A hand nut holds the rotating hose connection on the neck of a pool cleaner. Owners undo it with wet hands.

Datum: the top of the neck's flange, z toward the hose.
- Neck: 44 mm across, ends at z = 13.5. Its right-hand thread has two starts, 8 mm lead and ridges 1 mm high and 1.7 mm wide. Each ridge makes one full turn, its middle rising from z = 3.5 to 11.5.
- Neck flange: 53 mm across; the nut stops on it.
- On the neck's end lie a 1.5 mm ring, a 2.5 mm rotating flange and another 1.5 mm ring, all 41 mm across. They need 0.4 mm of end play.
- The hose pipe, 32 mm across, turns in the middle.
- An O-ring of 2 mm cord sits on the neck at z = 1.3. It does not seal, but may serve to stop the nut from shaking loose.
- Pull on the hose: 100 N.
- Sun and chlorine; 30,000 a year.

End play must not depend on how hard the owner tightens. The collar therefore stops on the neck's flange, and its roof lies 19.4 mm above: 13.5 for the neck, 5.5 for rings and flange, 0.4 for play.

Polypropylene is tough and flexible enough for the shallow thread to be stripped off the core, which saves an unscrewing tool. The grade must be UV-stabilised, as plain polypropylene turns brittle in the sun. The two ridges run 260° each and overlap the neck's by 0.65 mm. That is about 134 mm² in all, so 100 N presses with 0.75 MPa.

At the mouth, the bore leaves the O-ring 1.78 mm of room. That squeezes its 2 mm cord by about 0.2 mm, and the friction holds the nut against shaking.

For wet hands, eight ribs run up the 51 mm body and continue across the roof. The 32.6 mm hole clears the turning pipe by 0.3 mm all round.

The part in CadQuery (millimetres):

```python
"""Collar."""

import math
import cadquery as cq

WALL = 2.5
DRAFT = 0.75
PLAY = 0.2
LOCK_GAP = 1.78
NECK_D = 44
NECK_TOP = 618.5
THREAD_LEAD, THREAD_H, THREAD_W, THREAD_START, THREAD_PLAY = 8, 1, 1.7, 3.5, 0.35  # two starts, as on a jar
COLLAR_FROM, COLLAR_D, COLLAR_RIBS, COLLAR_RIB_H, COLLAR_RIB_W, COLLAR_TURN = 605, 51, 8, 1.5, 2.4, 25
RING_T = 1.5
SPIGOT_FLANGE_T = 2.5
END_PLAY = 0.4
SPIGOT_D = 32
COLLAR_ROOF = NECK_TOP + 2 * RING_T + SPIGOT_FLANGE_T + END_PLAY


def slope(length, angle=DRAFT):
    return length * math.tan(math.radians(angle))


def turned(points):
    """A half section of (radius, z), revolved about Z."""
    return cq.Workplane("XZ").polyline(points).close().revolve(360, (0, 0, 0), (0, 1, 0))


def ridge(root, crest, z, start, arc):
    """A ridge of the collar's right-hand thread; it begins at z, at the angle start."""
    pitch_r, back = NECK_D / 2 + (THREAD_H + THREAD_PLAY) / 2, root + math.copysign(0.4, root - crest)
    half = lambda r: THREAD_W / 2 + (pitch_r - r) * math.copysign(0.5, crest - root)
    section = [(back, z - half(back)), (crest + 0.04, z - half(crest)), (crest - 0.04, z + half(crest)), (back, z + half(back))]
    helix = cq.Wire.makeHelix(THREAD_LEAD, THREAD_LEAD * arc / 360, pitch_r, center=cq.Vector(0, 0, z))
    return (
        cq.Workplane("XZ")
        .polyline(section)
        .close()
        .sweep(helix, isFrenet=True)
        .rotate((0, 0, 0), (0, 0, 1), start)
    )


def make_collar():
    """A hand nut: it seats on the neck's flange, which leaves the spigot its end play."""
    r, roof, hole = COLLAR_D / 2, COLLAR_ROOF - COLLAR_FROM, SPIGOT_D / 2 + 0.3
    top, bore, seat, lead_in = roof + WALL, NECK_D / 2 + THREAD_H + PLAY, NECK_D / 2 + LOCK_GAP, 100
    collar = turned([(seat + 0.5, 0), (r + 0.3, 0), (r, top - 1), (r - 1, top), (hole, top), (hole, roof), (bore - 0.1, roof),
                     (bore + slope(roof, 0.8) - 0.1, 2.4), (seat, 2.2), (seat, 0.6)])
    low = THREAD_START - THREAD_W - 0.03 + THREAD_LEAD * lead_in / 360
    for start in (90, 270):
        collar = collar.union(ridge(bore, NECK_D / 2 + THREAD_PLAY, low, start + lead_in - COLLAR_TURN, 360 - lead_in))
    side_ribs = (
        cq.Workplane("XY")
        .polarArray(r + COLLAR_RIB_H / 2 - 0.4, 0, 360, COLLAR_RIBS)
        .rect(COLLAR_RIB_H + 2.2, COLLAR_RIB_W + 0.5)
        .extrude(top, taper=DRAFT)
    )
    top_ribs = (
        cq.Workplane("XY")
        .workplane(offset=top)
        .polarArray((hole + r) / 2 + 0.5, 0, 360, COLLAR_RIBS)
        .rect(r - hole, 1.8)
        .extrude(3, taper=3)
    )
    return (
        collar.union(side_ribs)
        .union(top_ribs)
        .cut(turned([(hole + 1.5, top + 3), (r + 1, top + 0.6), (r + 1, top + 3)]))
    )


result = make_collar()
```
